A small plate presses a spur gear onto a tapered shaft end and keeps it there.

- Datum: the face in the gear that the plate pushes on, z = 0. It lies in a recess 22.5 mm across and 4 mm deep. The gear's bore there is 15.3 mm.
- The shaft ends 1 mm below that face and has an M6 thread on its axis.
- Clamping force: 6.9 kN from one M6 screw.
- A fixed cover wall stands at z = 6.5. Plate and screw turn in front of it at up to 2,700 rpm, in oil.
- Two per wrist, 3,000 a year.

Only 6.5 mm is free in front of the gear, and an M6 cap head alone is 6 mm high. So the screw is countersunk. The plate is 4.5 mm thick and the head lies flush, which leaves 2 mm to the cover.

The diameter is 22 mm, a loose fit in the recess. It rests on the ring between the gear's 15.3 mm bore and its own edge and bridges the gap over the shaft's end. The screw therefore draws the gear up the taper instead of clamping on the shaft. The 6.6 mm hole leaves the screw free to centre.

The head pushes near the middle while the support is at the rim, so the plate bends. I estimate about 300 MPa at the edge of its hole, which tempered 42CrMo4 still carries easily. It is drilled, countersunk and parted off bar, then faced on the side that bears on the gear.

The part in OpenSCAD (millimetres):

```openscad
// End plate. Bears on the tilt spur gear and stays clear of the shaft's end, so that its screw draws the gear up the taper.

$fn = 96;

EDGE = 0.5;
CLEARANCE = 6.6;    // M6
SUNK_HEAD = 13.44;  // ISO 10642: M6 head
END_PLATE_D = 22;
END_PLATE_T = 4.5;

// Radius and height, with the outer edges chamfered and a 90 degree countersink.
module half_section() {
    r = END_PLATE_D / 2;
    sink = (SUNK_HEAD - CLEARANCE) / 2;
    polygon([
        [CLEARANCE / 2, 0],
        [r - EDGE, 0],
        [r, EDGE],
        [r, END_PLATE_T - EDGE],
        [r - EDGE, END_PLATE_T],
        [SUNK_HEAD / 2, END_PLATE_T],
        [CLEARANCE / 2, END_PLATE_T - sink]
    ]);
}

module plate() {
    rotate_extrude() half_section();
}

plate();
```
